A scissor lift's lower rollers run in a channel-shaped track: an upright web with a bar along its top and another along its bottom. Design the left track's upper bar, which also holds a sensor.

- The web is 15 mm thick and 982 long; the bar joins its inner face.
- Roller: 65 mm diameter, hardened, 34 wide, starting 1 mm from the web. If the load sits badly it lifts against the bar's underside with up to 12 kN.
- An M12 x 1 proximity switch stands upright through the bar, 265 mm from mid-length toward the lift's fixed end, and is set for height by turning it. The roller stays in the other half of the track.
- Two rest pads on top, 36 mm across, carry 13 kN each with the deck down. Their middles are 21 mm from the bar's ends and 10.5 mm from the web's inner face, so they stand over the joint.
- 20 a year, painted, indoors.

A hardened roller would dent ordinary plate, so the bar is 450 HB wear steel, laser cut to 45 x 12 x 982. The width covers the roller's 35 mm reach with 10 to spare.

The bar is a cantilever, and its root is the weak place. With 12 kN acting 18 mm from the web and shared by about 50 mm of length, 12 mm of thickness sees 180 MPa. That only holds if the seam is as thick as the bar. So the edge at the web is bevelled 10 x 45° on the side away from the roller, preheated and welded through. Web and bar are clamped on a copper-edged gauge bar that backs the root, so the running face stays flat. On top the seam is ground flush, for the rest pads.

The pads press harder than the roller, but closer in: 13 kN acting 10.5 mm from the web, on the 39 mm between the bar's end and the pad's far side, gives 146 MPa.

The switch screws directly into the bar, in a thread on the middle of its width, and a lock nut holds the height. The thread is tapped after welding, so shrinkage cannot shift or tighten it.

CAD program (CadQuery, mm):

```python
"""Switch bar, drawn on end: +x is up, the edge on -y meets the web, and +z runs toward the lift's fixed end from mid-length."""

import cadquery as cq

TRACK_L = 982
BAR_W = 45
BAR_T = 12
BAR_BEVEL = 10
DOWN_SWITCH_Y = 265

bar = (
    cq.Workplane("XY")
    .box(BAR_T, BAR_W, TRACK_L)
    .edges("|Z and >X and <Y")
    .chamfer(BAR_BEVEL)
)
bar = bar.cut(
    cq.Workplane("YZ")
    .center(0, DOWN_SWITCH_Y)
    .circle(12 / 2)
    .extrude(BAR_T, both=True)
)

result = bar
```
